Background: a pool robot has a fast brush across the middle of its belly, in two halves. Each half is a hard core that needs a soft scrubbing cover.

Requirements, measured from the robot's middle plane:
- The core runs from 0.5 to 142.5 mm. It is 20 mm in diameter at the outer end and tapers inward by 0.6 degrees a side. Two opposite ribs along it are up to 0.8 mm high.
- A like half begins on the other side of the middle plane; the two turn at different speeds and must not touch.
- The axis is 23 mm above the pool floor, and the tunnel round it leaves 29 mm of radius.
- 133 rpm, reversing, on tile, liner or concrete.
- It must sweep the floor without lifting the robot, which weighs only about 5 N in water.
- It can be replaced without glue. Chlorine and sun; 60,000 a year.

With 5 N on the whole robot, the brush may touch the floor but not carry weight. The fins therefore reach just past the floor and bend there: 23.5 mm as moulded, and nearly 23.7 mm once the core has stretched the sleeve, which is 0.7 mm past the floor.

Fins 2.6 mm thick at the root and 1.6 mm at the tip would be too stiff for this. In EPDM of 50 Shore A (about 2.5 MPa), a fin that stands 12.5 mm out of the sleeve, 130 mm long and on average 2.2 mm thick, takes 3 x 2.5 x 115 / 12.5³ = 0.44 N per millimetre at its tip. Running with its lean, it must bend some 2.5 mm to pass, which takes 1.1 N; with a friction of 0.5 it then pushes up with about 1.3 N. But the two halves are alike and face opposite ways, so when the robot drives straight, one of them always runs against its lean. There a fin must bend some 5.5 mm, which takes 2.4 N and pushes up with about 3.2 N. Together the halves could carry 4.5 N, nearly the robot's whole weight. The fins are therefore half as thick, 1.3 mm at the root and 0.8 mm at the tip: that leaves an eighth of the force, about 0.6 N.

EPDM stands chlorine and sun. It is pressed round a mandrel between four jaws, which open away from the fins.

Eight fins stand on a sleeve about 2 mm thick. They taper from 1.3 to 0.8 mm and are set 3.3 mm off the axis, so that they lean and fold rather than buckle. Seven slits, 2 mm wide, divide each fin's outer 6 mm into eight fingers that follow an uneven floor separately.

The bore is 2 % under the core's size, so the sleeve holds by its own stretch, and two grooves fit the core's ribs and carry the torque. It starts 2 mm from the middle plane, which keeps 4 mm between the two sleeves; the cores themselves are 1 mm apart.

The model, in CadQuery:

```python
"""Third brush skin."""

import math
import cadquery as cq

FINE = 0.6  # draft of the sleeve, its bore and the core's ribs, in degrees
THIRD_Z = 23
THIRD_R = THIRD_Z + 0.5  # the third brush's fingers bend on the floor
CORE_D = 20
CORE_END = 143


def slope(degrees):
    return math.tan(math.radians(degrees))


def peg(d, z0, z1, draft=0):
    """A round boss or hole of diameter d at z0, narrowing toward z1 by the draft."""
    r = d / 2 - abs(z1 - z0) * slope(draft)
    return (
        cq.Workplane("XZ")
        .polyline([(0, z0), (d / 2, z0), (r, z1), (0, z1)])
        .close()
        .revolve(360, (0, 0, 0), (0, 1, 0))
    )


def around(solid, count, start=0):
    return [solid.rotate((0, 0, 0), (0, 0, 1), start + 360 * k / count) for k in range(count)]


def sleeve_keys(d, end):
    """Two ribs along a tube of diameter d at end, which keep its sleeve from turning."""
    def section(r, root, tip, high):
        return [(r - 0.8, -root), (r + high, -tip), (r + high, tip), (r - 0.8, root)]

    key = (
        cq.Workplane("XY", origin=(0, 0, end))
        .polyline(section(d / 2, 1.8, 0.6, 0.8))
        .close()
        .workplane(offset=1 - end)
        .polyline(section(d / 2 - (end - 1) * slope(FINE), 1.1, 0.2, 0.4))
        .close()
        .loft(ruled=True)
    )
    return around(key, 2, 90)


def fin_offset(d):
    """How far a swept fin's middle plane passes from the axis."""
    return d / 6


d = CORE_D
end = CORE_END - 0.5
z1 = CORE_END - 5
reach = THIRD_R
fins = 8
pitch = 17

root, y = math.sqrt((d / 2 - 0.4) ** 2 - fin_offset(d) ** 2), -fin_offset(d)
tip = math.sqrt(reach ** 2 - (fin_offset(d) + 0.4) ** 2)

sleeve = peg(d + 3.6, end, 2, FINE)

# thin, so that they don't lift the robot
fin = (
    cq.Workplane("XY", origin=(0, 0, 2))
    .polyline([(root - 0.5, y - 0.65), (tip, y - 0.4), (tip, y + 0.4), (root + 0.5, y + 0.65)])
    .close()
    .extrude(z1 - 2)
)
for blade in around(fin, fins):
    sleeve = sleeve.union(blade)

sleeve = sleeve.cut(peg(0.98 * d, end, 1, FINE)).cut(peg(3 * reach, z1, end + 1))
for key in sleeve_keys(d, end):
    sleeve = sleeve.cut(key)

for z in range(2 + pitch, z1 - 4, pitch):
    ring = cq.Workplane("XY", origin=(0, 0, z - 1)).circle(reach + 1).circle(reach - 6).extrude(2)
    sleeve = sleeve.cut(ring)

result = sleeve
```
